Where the lead leaves a small servo, something must keep a tug off the solder joints and stop the case edge cutting the wires. The lead is flat: three PVC wires of 1.1 mm side by side.

Use the lead's centreline at the end wall's outer face as the datum. The opening is 4.6 mm wide and 2.15 mm high, centred on the lead, and split between two case halves that close on it. The wall is 1.15 mm thick in the upper half and 1.0 mm in the lower. Inside, the case floor lies 1.65 mm below the centreline, and the circuit board starts 2.5 mm in. Outside, the frame leaves a relief 7 mm wide and 8 mm deep, in which the lead must also turn. Dry use. 20,000 are needed each year.

A sleeve threaded on could slide along the wires, so I mould TPU directly onto the lead, where it bonds to the PVC. The tool parts through the middle.

The neck is 4.6 x 2.4 mm and 1.15 mm long. The closing case halves squeeze it by 0.25 mm in height, which holds it still. Around the wires 0.65 mm of TPU remains.

Behind the wall a flange, 5.3 x 3.6 mm and 0.8 mm thick, takes the pull. It is set 0.4 mm upward: centred, it would reach 1.8 mm down and foul the floor, while now it stops at 1.4 mm. It ends 1.95 mm in, short of the board. Outside, a 5.3 x 2.4 mm body runs on for 3.2 mm, within the relief, and keeps the lead from bending at the wall's edge.

The model, in OpenSCAD:

```openscad
// Grommet. From the outer face of the end wall; it is moulded onto the lead, and its groove takes the wall.

$fn = 96;
eps = 0.01;

LEAD_IN = 0.2;
CHAMBER_WALL = 1.15;
WIRE_D = 1.1;
GROMMET_NECK = 4.6;
GROMMET_W = 5.3;
GROMMET_H = 2.4;
GROMMET_R = 0.5;
GROMMET_OUT = 3.2;
// behind the end wall; it takes a pull on the lead
FLANGE_T = 0.8;
FLANGE_H = 3.6;
FLANGE_Z = 0.4;

// Stands an XY profile up in the YZ plane, extruded along +x
module along_x(x = 0) {
    translate([x, 0, 0]) rotate([90, 0, 90]) children();
}

module grommet_passage() {
    hull()
        for (y = [-WIRE_D, WIRE_D])
            translate([y, 0]) circle(d = WIRE_D);
}

module neck() {
    translate([-CHAMBER_WALL - eps, -GROMMET_NECK / 2, -GROMMET_H / 2])
        cube([CHAMBER_WALL + eps, GROMMET_NECK, GROMMET_H]);
}

module flange() {
    along_x(-CHAMBER_WALL - FLANGE_T)
        linear_extrude(FLANGE_T)
            translate([0, FLANGE_Z])
                offset(r = GROMMET_R)
                    square([GROMMET_W - 2 * GROMMET_R, FLANGE_H - 2 * GROMMET_R], center = true);
}

// One corner of the outer body, its outer end rounded by LEAD_IN
module corner_post() {
    rotate_extrude()
        polygon(concat(
            [[0, 0], [GROMMET_R, 0]],
            [for (i = [0 : 24])
                let (a = i * 90 / 24)
                [GROMMET_R - LEAD_IN + LEAD_IN * cos(a),
                 GROMMET_OUT - LEAD_IN + LEAD_IN * sin(a)]],
            [[0, GROMMET_OUT]]
        ));
}

module outer_body() {
    along_x()
        hull()
            for (y = [-1, 1], z = [-1, 1])
                translate([y * (GROMMET_W / 2 - GROMMET_R), z * (GROMMET_H / 2 - GROMMET_R), 0])
                    corner_post();
}

difference() {
    union() {
        neck();
        flange();
        outer_body();
    }
    along_x(-GROMMET_OUT)
        linear_extrude(2 * GROMMET_OUT + eps)
            grommet_passage();
}
```
